Each bottom roller of a crawler hangs from two end covers. The cover holds the fixed shaft, houses half of the seal and bolts under the frame. 3,200 a year.

Datum: the roller's axis, and its middle plane for distances outward. The shaft's end is 31.92 mm thick from 76 to 112 mm, with an O-ring at 82 mm and a horizontal 8 mm cross hole at 96 mm. A bush turns against the cover's inner face at 76 mm. The metal face seal meets its partner at 64 mm. It wants a seat 12 mm deep, 79 mm at its widest, with a 10° cone. The roller's turning recess, 94 mm wide, surrounds the cover up to 76 mm.

The frame's underside lies 29 mm above the axis and starts 81 mm out. It has M14 threads at 99 mm, 42 mm to each side, 15 mm deep, for 35 mm bolts.

Load: 27 kN upward, 5 kN along the axis. The roller is filled with oil through the cover. Mud everywhere.

Seal housing, shaft seat, foot and oil port sit close together in odd directions. Milled from a block, most of the steel would become chips; at 3,200 a year a wax tool pays. So the cover is an investment casting in steel. The foot's top face has 1 mm of stock for milling, and the bore and seal seat are cut from the solid.

A 90 mm disc holds the seal seat and stands 2 mm clear inside the roller's recess, which keeps stones off the seal. Behind it the hub has a 10 mm wall round the 32 mm bore. The foot is 116 mm wide and 20 mm thick, so the 35 mm bolts fill the 15 mm threads. Its 15.5 mm holes let the cover settle on the frame.

An 8 mm hole takes the pin that keeps the shaft from turning. The lug below the hub takes an M10 × 1 taper plug, and a 4 mm hole leads the oil inside.

The model, in OpenSCAD:

```openscad
// Roller cover. Z runs outward along the roller's axis from its middle plane, and Y is up.

$fn = 180;
eps = 0.01;

// of the track chain under the roller: from its hinge pins down to the track shoe, and up to the rail on which the roller runs
LINK_SEAT = 32;
LINK_RAIL = 43;
SHOE_T = 7;
GROUSER_H = 17;
PIN_Z = GROUSER_H + SHOE_T + LINK_SEAT;
SOLE_Z = 188;
SEAL_W = 12;
// the seat: its widest radius beyond the iron ring's, its cone, its retaining lip
SEAL_ROOM = 2.5;
SEAL_CONE = 10;
SEAL_CONE_L = 8.5;
SEAL_LIP = 0.4;
JOURNAL_END = 76;
STUB_D = 32;
AXLE_PIN_U = 96;
SEAL_D = 74;
SEAL_FACE = JOURNAL_END - SEAL_W;
CAP_START = SEAL_FACE + 1;
FILLER_R = 31.5;
FILLER_D = 4;
LEAD_IN = 1;
ROLLER_D = 120;
ROLLER_Z = PIN_Z + LINK_RAIL + ROLLER_D / 2;
CAP_D = 90;
CAP_BACK = 79;
CAP_END = 116;
CAP_HUB_R = 26;
CAP_W = 116;
CAP_EAR_T = 20;
CAP_LUG_D = 20;
CAP_FACE = SOLE_Z - ROLLER_Z;
CAP_FACE_FROM = CAP_BACK + 0.5;
CAP_STOCK = 1;
CAP_ROUND = 3;
ROLLER_BOLT_U = 99;
ROLLER_BOLT_Y = 42;
ROLLER_BOLT_HOLE = 15.5;
ROLLER_PIN_D = 8;
TAPER_PLUG_D = 10;
TAPER_PLUG_THREAD = 11;

// [r, z] of a face seal's housing, from mouth to floor: lead-in, retaining lip, and the cone on which the toric rolls.
function seal_seat(seal_d, face) =
    let (r = seal_d / 2 + SEAL_ROOM, widest = SEAL_W - SEAL_CONE_L)
    [
        [r - SEAL_LIP + 0.6, face + 1],
        [r - SEAL_LIP, face + 2],
        [r - SEAL_LIP, face + widest - 1],
        [r, face + widest],
        [r - SEAL_CONE_L * tan(SEAL_CONE), face + SEAL_W]
    ];

CAP_SEAT = seal_seat(SEAL_D, SEAL_FACE);
CAP_BORE = [
    [STUB_D / 2 + LEAD_IN, JOURNAL_END],
    [STUB_D / 2, JOURNAL_END + 2 * LEAD_IN],
    [STUB_D / 2, CAP_END + eps]
];
CAP_HOLLOW = [
    [0, CAP_START - eps],
    [CAP_SEAT[0][0], CAP_START - eps],
    each CAP_SEAT,
    each CAP_BORE,
    [0, CAP_END + eps]
];

// The ears, with their lower corners rounded.
module ears() {
    hull() {
        for (side = [-1, 1])
            translate([side * (CAP_W / 2 - CAP_ROUND), CAP_FACE - CAP_EAR_T + CAP_ROUND])
                circle(CAP_ROUND);
        translate([-CAP_W / 2, CAP_FACE])
            square([CAP_W, CAP_STOCK]);
    }
}

// The ears, hub and filler lug, with the inner corners between them rounded.
module foot() {
    offset(r = -CAP_ROUND) offset(delta = CAP_ROUND) {
        ears();
        circle(CAP_HUB_R);
        hull()
            for (y = [0, -FILLER_R])
                translate([0, y]) circle(d = CAP_LUG_D);
    }
}

// The end cover as cast, with stock on its mounting face.
module roller_cap_body() {
    translate([0, 0, CAP_START])
        cylinder(h = CAP_BACK - CAP_START, d = CAP_D);
    translate([0, 0, CAP_BACK])
        linear_extrude(CAP_END - CAP_BACK) foot();
}

// A hole of the given depth, down from the cover's outer end.
module end_hole(d, depth) {
    translate([0, -FILLER_R, CAP_END - depth])
        cylinder(h = depth + eps, d = d);
}

difference() {
    roller_cap_body();

    // mounting face
    translate([-CAP_W / 2 - eps, CAP_FACE, CAP_FACE_FROM])
        cube([CAP_W + 2 * eps, CAP_STOCK + eps, CAP_END]);

    rotate_extrude() polygon(CAP_HOLLOW);

    // axle pin
    translate([0, 0, AXLE_PIN_U])
        rotate([0, 90, 0])
            cylinder(h = CAP_W, d = ROLLER_PIN_D, center = true);

    // filler
    end_hole(TAPER_PLUG_D, TAPER_PLUG_THREAD);  // M10 x 1
    end_hole(TAPER_PLUG_D - 1, TAPER_PLUG_THREAD + 4);
    end_hole(FILLER_D, CAP_END - JOURNAL_END + eps);

    // mounting bolts
    for (side = [-1, 1])
        translate([side * ROLLER_BOLT_Y, CAP_FACE + eps, ROLLER_BOLT_U])
            rotate([90, 0, 0])
                cylinder(h = CAP_EAR_T + 2 * eps, d = ROLLER_BOLT_HOLE);
}
```
